Coolant, mains and part of the warm air pass through the back of a bench-top chiller, which this panel closes. In mm from the bench under the middle of the cabinet (x to the right seen from the front, z up), it takes two coolant ports at x -82, z 188.5 and 431, with 27 mm shanks flattened to 22 mm above and below and 32 mm hexagons outside for a second spanner, on which customers tighten pipe fittings; a 13.2 mm drain shank at (-82, 70); a 20 mm cord gland at (84, 318); a switch body 21.8 × 33.8 at (84, 385); and two earth wires. It has 243.6 mm of width between the side panels, and height from the base's underside at z 22 to the cover's sheet at z 480.8. It joins the base at x ±85, z 35, a deck at x -60 and 50, z 286, the side panels at x ±114, z 58, 250 and 440, and the top cover at x ±70, z 469; the compressor stands below the deck, no opening may pass a 12 mm finger, and the yearly number is 1,500.

Customers will lean on a spanner here, so the panel must stop the ports from turning. Each port hole is 27.5 mm round with two flats 22.3 mm apart, which hold the 22 mm flats on the shank. A plain round hole would leave only the lock nut's friction. The flats can't take a hard pull alone: where the shank passes the panel, its thread relief is only 24.8 mm round, which leaves flats 11.4 mm long. At 200 MPa the 1.2 mm sheet bears at most 200 × 1.2 × 5.7 = 1,370 N on half of each flat, with a lever of 5.7 mm, which makes 7.8 N m, while 200 N on a 250 mm spanner makes 50 N m. So a second spanner must hold the port's hexagon while a fitting is tightened, and the chiller's instructions must say so.

The panel is 1.2 mm DC01 steel, punched, folded and powder coated. Both long edges turn forward 12 mm over 400 mm of their height, which stiffens the sheet between its screws.

Warm air leaves by 51 slots of 40 × 5 mm, together 51 × 195 mm² = 99 cm². At 5 mm wide they keep the test finger out. They lie between z 61 and 259, below the deck where the compressor gives off its heat, and to one side of the ports.

Eight pressed-in M4 nuts take the screws of the side panels and the cover, so these come off from outside. For the base and the deck it has plain 4.5 mm clearance holes.

The part in CadQuery (millimetres):

```python
"""Rear panel, in its place in the cabinet: x and z as in the brief, y back from the cabinet's front."""

import cadquery as cq

BOTH = (-1, 1)
D = 592
H = 482
FLOOR = 22
T = 1.2  # sheet; each inside bend radius is one thickness
CLEAR_M4 = 4.5
NUT_HOLE = 5.4
REAR_Y = D - T - 0.8  # the side panels' flanges clear eight coats of powder
CHASSIS_W = 243
STUD_X = 114
EVAPORATOR = cq.Vector(30, 433, 371)
EVAPORATOR_PORTS = (40, 120)
HIGH_Z = EVAPORATOR.z + EVAPORATOR_PORTS[1] / 2
DECK_Z = 276
SMALL_HOLE = 13.5
PORT_X = -82
PORT_D = 27
PORT_FLATS = 22
DRAIN_Z = 70
PUMP = cq.Vector(-26, 290, 126)
PUMP_SIZE = 104
OUTLET = cq.Vector(-26, PUMP_SIZE / 2, 62.5)
SUPPLY_Z = PUMP.z + OUTLET.z
BREAKER, BREAKER_HOLE = (84, 385), (22, 34)
GLAND = (84, 318)
GLAND_D = 20

# Hole centres on the panel, as (x, z)
REAR_SCREWS = [(s * 85, 35) for s in BOTH]
SIDE_REAR = [(s * STUD_X, z) for s in BOTH for z in (58, 250, 440)]
COVER_SCREWS = [(s * 70, 469) for s in BOTH]
DECK_REAR = [(x, DECK_Z + 10) for x in (-60, 50)]
EARTH_STUDS = [(40, 365), (-100, 110)]
PORTS = [(PORT_X, z) for z in (SUPPLY_Z, HIGH_Z)]


def block(w, depth, h, y1, z):
    """A box centred on x = 0 and on height z, with its rear face at y1."""
    return cq.Workplane("XY", origin=(0, y1 - depth / 2, z)).box(w, depth, h)


top = H - 2.5
mid_z = (FLOOR + top) / 2
flange, flange_length = 12, 400

# Flat sheet, with a flange folded forward at each side
sheet = block(CHASSIS_W - 4 * T, T, top - FLOOR, REAR_Y, mid_z)
channel = (
    block(CHASSIS_W, flange, flange_length, REAR_Y, mid_z)
    .edges("|Z and >Y")
    .fillet(2 * T)
    .cut(
        block(CHASSIS_W - 2 * T, flange - T, flange_length, REAR_Y - T, mid_z)
        .edges("|Z and >Y")
        .fillet(T)
    )
)

rear = cq.Workplane("XZ", origin=(0, REAR_Y, 0))
vents = rear.center(20, 160).rarray(48, 12, 3, 17).slot2D(40, 5).extrude(T)
# flats keep the ports from turning
ports = (
    rear.pushPoints(PORTS)
    .circle(PORT_D / 2 + 0.25)
    .extrude(T)
    .intersect(rear.pushPoints(PORTS).rect(2 * PORT_D, PORT_FLATS + 0.3).extrude(T))
)

panel = (
    sheet.union(channel)
    .cut(vents)
    .cut(ports)
    .copyWorkplane(rear)
    .pushPoints([BREAKER])
    .rect(*BREAKER_HOLE)
    .cutBlind(T)
    .pushPoints(SIDE_REAR + COVER_SCREWS)
    .circle(NUT_HOLE / 2)
    .cutBlind(T)
    .pushPoints(REAR_SCREWS + DECK_REAR)
    .circle(CLEAR_M4 / 2)
    .cutBlind(T)
    .pushPoints([(PORT_X, DRAIN_Z)])
    .circle(SMALL_HOLE / 2)
    .cutBlind(T)
    .pushPoints([GLAND])
    .circle((GLAND_D + 0.5) / 2)
    .cutBlind(T)
    .pushPoints(EARTH_STUDS)
    .circle(4 / 2)
    .cutBlind(T)
)

result = panel
```
